This is the axle of a sweeper's single steered front wheel. It doesn't turn; the wheel runs on its own bearings over an inner sleeve.

The sleeve has a 25 mm bore and is 112 mm long. It stands between two fork legs, each 10 mm thick, with 25 mm holes in line. Legs and sleeve must be clamped together endwise, so that the sleeve can't creep.

The wheel stands with 3.1 kN on it, and you should allow three times that for potholes. It runs in water and salt. A mechanic with the machine on a jack must be able to take the axle out toward one side with ordinary spanners. 100 a year.

Three times 3.1 kN is 9.3 kN. Taken at the middle of the 122 mm between the legs' centres, it bends the axle with 284 N m at most. On a 25 mm shaft that is 186 MPa. C45 yields above 300, so I turn the axle from C45 bar. The sleeve spreads the load, so the true stress is lower. Blackening would hardly keep out water and salt, and an axle that rusts into its holes can't be drawn. I therefore have it zinc-plated, 8 µm thick, and it goes in with waterproof grease. The plating brings the shaft from 24.96 to 24.98 mm, which still slides in 25. The program draws the bare 24.96 mm shaft, as it is turned.

The shaft is 24.96 mm, a sliding fit in the 25 mm holes. One end has a head 35 mm across and 6 mm thick that bears on a leg. The other end is tapped M10, 28 mm deep, for a bolt with a large washer.

Under the head the shaft is 131.5 mm long, while legs and sleeve add up to 132. It therefore stops 0.5 mm short of the outer face, and the washer clamps the legs on the sleeve and not on the axle's end. With that bolt out, the axle draws out by its head. A plain round head would fail the call for ordinary spanners: none could hold it while the bolt turns, or twist a stuck axle loose. The head therefore has two flats, 30 mm across. Even there it reaches 2.5 mm past the edge of the 25 mm hole, so it still bears on the leg all round.

CAD program (OpenSCAD, mm):

```openscad
// Front axle.

$fn = 96;

FORK_GAP = 112;
LEG_T = 10;
HEAD_FLATS = 30;  // across, for a spanner

length = FORK_GAP + 2 * LEG_T - 0.5;

// sizes before zinc plating, 8 µm thick
module axle() {
    intersection() {
        rotate_extrude()
            polygon([
                [0, -6], [17, -6], [17.5, -5.5], [17.5, 0],
                [12.48, 0], [12.48, length - 1], [11.5, length],
                [5, length], [5, length - 28], [0, length - 28]
            ]);
        cube([HEAD_FLATS, 40, 3 * length], center = true);  // only the head is wide enough to be cut
    }
}

axle();
```
